Two grippers ride on this part, which a shaft swings by half a turn in 1.2 s, so inertia counts. Datum: the shaft's end face on the swivel axis, Z away from the shaft.

- Tool faces: two, at 45° to Z, meeting at Z 133. On each, 91.5 from that corner: M10 threads on 120 × 120 and 12 mm sleeves at Y ±60, seated 3.7 deep. Four 4 mm air ports, 77.3 from the corner, at Y ±8 and ±22.3.
- A socket block, 100 × 100 × 24, lies between shaft and head, with connectors on its ±Y sides. It has 5 mm dowels at (±42, 0) and air outlets at (±32, ±6) and (±32, ±22.3).
- The shaft has M8 threads at (±14.5, ±14.5).
- Load: 12 kg a face, 100 mm out; 9,000 N pull along Z.
- Coolant and chips. Yearly need: 300.

Two square tool faces over a flat seat again give a wedge: 6061-T6, sawn, milled and hard anodised, light and stiff.

A notch 109 wide and 24 deep straddles the socket block and leaves its connector sides open. Four screws go in from the corner through 18.5 mm counterbores to Z 61.4. That leaves 37 mm of metal under their heads, and the pull puts 9,000 / (4 × 36.6) = 61 MPa in them.

Each 4 mm port runs in from its tool face to a 6 mm riser above the block's outlet, so every channel is two straight drillings.

The rest is about inertia. Flank pockets 25 deep leave rims of 11 mm, enough for 1.1 diameters of M10 thread. Below, at both ends, pockets 78 wide step from 10 to 42 mm deep and follow the slope, so they take out metal well away from the axis.

CAD program (build123d, mm):

```python
"""Head."""

from collections import namedtuple
from math import radians, sqrt, tan
from build123d import *

ROOT2 = sqrt(2)
LEAD_IN = 0.5
Thread = namedtuple("Thread", "d pitch core")
M8 = Thread(8, 1.25, 6.8)
M10 = Thread(10, 1.5, 8.5)
WEDGE_W, WEDGE_END, WEDGE_ARC_R, WEDGE_EDGE = 140, 131, 300, 2
WEB_Y, POCKET_R = 45, 4.5
FIXING_Y = 60
Wedge = namedtuple("Wedge", "rise crown rim pocket_top notch_w notch_depth fixing fixing_middle fixing_pitch sleeve_d sleeve_seat")
BASE = Wedge(145, 141.3, 17.5, 114, 130.4, 18, M8, 102, 110, 10, 3)
HEAD = Wedge(133, 132.8, 11, 111.5, 109, 24, M10, 91.5, 120, 12, 3.7)
TOOL_PORT_S, TOOL_PORT_D, TOOL_PORTS_Y = 77.3, 4, (8, 22.3)
HEAD_SCREW_XY, HEAD_COUNTERBORE, HEAD_CENTRE_HOLE = 14.5, 18.5, 12
HEAD_SCREW_SEAT, HEAD_CLEARANCE, CENTRE_HOLE_FLOOR = 61.4, 8.4, 40
HEAD_RISER_X, HEAD_RISERS_Y, HEAD_RISER_D = 32, (6, 22.3), 6
HEAD_DOWEL_X, HEAD_DOWEL = 42, (5, 12)
HEAD_POCKET_FROM, HEAD_POCKET_W, HEAD_POCKET_R = 58, 78, 8.5  # these keep the inertia down
HEAD_POCKET_STEPS = [(116, 10), (102, 23), (82, 42)]  # outer end and depth
HEAD_SCREWS = [(x * HEAD_SCREW_XY, y * HEAD_SCREW_XY) for x in (1, -1) for y in (1, -1)]
STANDING = (Align.CENTER, Align.CENTER, Align.MIN)
UP, DOWN = (0, 0, 1), (0, 0, -1)
Drilling = namedtuple("Drilling", "at along d depth kind thread tapped lead", defaults=("drill", None, 0, 0))
BORED_FROM, REAM_STOCK, REAM_ROOM = 8, 0.2, 0.7  # smaller seats are reamed, in a pilot hole that goes deeper
JIG_POINT = 118  # a twist drill's point, which cuts into the drilling that it meets


def tapped(at, along, thread, length, depth=None, lead=0, kind="drill"):
    return Drilling(at, along, thread.core, depth or length + 3 * thread.pitch, kind, thread, length, lead)


def drill(holes):
    """Cuts a table of holes into the part that is being built."""
    for hole in holes:
        widest = hole.thread.d if hole.thread else hole.d
        edge = [(0, 0), (widest / 2 + hole.lead, 0)] + [(widest / 2, hole.lead)] * bool(hole.lead)
        if hole.thread:
            edge += [(widest / 2, hole.tapped), (hole.d / 2, hole.tapped)]
        edge.append((hole.d / 2, hole.depth))
        if hole.kind == "ream" and hole.d < BORED_FROM:
            edge += [((hole.d - REAM_STOCK) / 2, hole.depth + z) for z in (0, REAM_ROOM)]
        edge.append((0, edge[-1][1] + (hole.d / 2 / tan(radians(JIG_POINT / 2)) if hole.kind == "deep" else 0)))
        cutter = Solid.revolve(Face(Wire.make_polygon([(r, 0, z) for r, z in edge])), 360, Axis.Z)
        add(Plane(hole.at, z_dir=hole.along) * Rot(0, 0, 17) * cutter, mode=Mode.SUBTRACT, clean=False)


def rounded(corners, radius):
    with BuildSketch() as outline:
        with BuildLine():
            Polyline(corners, close=True)
        make_face()
        fillet(outline.vertices(), radius)
    return outline.sketch


def both_sides(half):
    return half + [(-x, y) for x, y in reversed(half)]


def pocket_outline(middle, length, width, radius):
    with BuildSketch() as outline:
        with Locations((middle, 0)):
            RectangleRounded(length, width, radius)
    return outline.sketch


def on_face(wedge, side, s, y):
    """A place on the outer face toward side * X, s from the square's corner, and the way into that face."""
    return (side * s / ROOT2, y, wedge.rise - s / ROOT2), (-side / ROOT2, 0, -1 / ROOT2)


def wedge_plan():
    with BuildSketch() as plan:
        Rectangle(2 * WEDGE_ARC_R, WEDGE_W)
        for end in (1, -1):
            with Locations((end * (WEDGE_END - WEDGE_ARC_R), 0)):
                Circle(WEDGE_ARC_R, mode=Mode.INTERSECT)
    return plan.sketch


def side_pocket(wedge, overrun=20):
    tip = wedge.rise - wedge.rim * ROOT2
    return rounded(both_sides([(tip + overrun, -overrun), (tip - wedge.pocket_top, wedge.pocket_top)]), POCKET_R)


def sleeve_seats(wedge):
    return [on_face(wedge, side, wedge.fixing_middle, y) for side in (-1, 1) for y in (-FIXING_Y, FIXING_Y)]


def fixing_holes(wedge):
    """On each outer face: four threads through the rims, and two H7 seats for centring sleeves."""
    places = [on_face(wedge, side, wedge.fixing_middle + k * wedge.fixing_pitch / 2, y) for side in (-1, 1) for k in (-1, 1) for y in (-FIXING_Y, FIXING_Y)]
    through = wedge.rim + 2 * wedge.fixing.pitch
    return [*[tapped(at, way, wedge.fixing, through, through + 0.5, LEAD_IN * (wedge is BASE)) for at, way in places],
            *[Drilling(at, way, wedge.sleeve_d, wedge.sleeve_seat, "ream", lead=0.3) for at, way in sleeve_seats(wedge)]]


def wedge_body(wedge):
    with BuildPart() as body:
        with BuildSketch(Plane.XZ):
            Polygon((-wedge.rise, 0), (wedge.rise, 0), (0, wedge.rise), align=None)
        extrude(amount=WEDGE_W / 2, both=True)
        extrude(wedge_plan(), amount=wedge.rise, mode=Mode.INTERSECT)
        with BuildSketch(Plane.YZ):
            with Locations((0, wedge.crown - WEDGE_ARC_R)):
                Circle(WEDGE_ARC_R)
        extrude(amount=wedge.rise, both=True, mode=Mode.INTERSECT)
        chamfer(body.edges().filter_by(Axis.X).group_by(Axis.Z)[0], WEDGE_EDGE)
        for side in (1, -1):
            extrude(Plane.XZ.offset(side * WEB_Y) * side_pocket(wedge), amount=WEDGE_W, dir=(0, -side, 0), mode=Mode.SUBTRACT)
        Box(wedge.notch_w, WEDGE_W, wedge.notch_depth, align=STANDING, mode=Mode.SUBTRACT)
    return body.part


HEAD_RISERS = [(side * HEAD_RISER_X, half * y) for side in (-1, 1) for half in (-1, 1) for y in HEAD_RISERS_Y]
TOOL_PORTS = [on_face(HEAD, side, TOOL_PORT_S, half * y) for side in (-1, 1) for half in (-1, 1) for y in TOOL_PORTS_Y]


def head_holes():
    floor = HEAD.notch_depth
    meeting_z = HEAD.rise + HEAD_RISER_X - TOOL_PORT_S * ROOT2
    return [
        *fixing_holes(HEAD),
        *[Drilling(at, way, TOOL_PORT_D, TOOL_PORT_S - HEAD_RISER_X * ROOT2 + 1, "flat") for at, way in TOOL_PORTS],
        *[Drilling((x, y, floor), UP, HEAD_RISER_D, meeting_z + 3 - floor) for x, y in HEAD_RISERS],
        *[Drilling((x, y, floor), UP, HEAD_CLEARANCE, HEAD_SCREW_SEAT + 0.5 - floor) for x, y in HEAD_SCREWS],
        *[Drilling((x, y, HEAD.rise), DOWN, HEAD_COUNTERBORE, HEAD.rise - HEAD_SCREW_SEAT, "flat") for x, y in HEAD_SCREWS],
        Drilling((0, 0, HEAD.rise), DOWN, HEAD_CENTRE_HOLE, HEAD.rise - CENTRE_HOLE_FLOOR, "flat"),
        *[Drilling((x, 0, floor), UP, HEAD_DOWEL[0] + 0.02, HEAD_DOWEL[1] / 2 + 0.5, "ream", lead=0.3) for x in (HEAD_DOWEL_X, -HEAD_DOWEL_X)],
    ]


def head_pocket(end, reach):
    return pocket_outline(end * (HEAD_POCKET_FROM + reach) / 2, reach - HEAD_POCKET_FROM, HEAD_POCKET_W, HEAD_POCKET_R)


with BuildPart() as head:
    add(wedge_body(HEAD))
    for end in (1, -1):
        for reach, depth in HEAD_POCKET_STEPS:
            extrude(head_pocket(end, reach), amount=depth, mode=Mode.SUBTRACT)
    drill(head_holes())

result = head.part
```
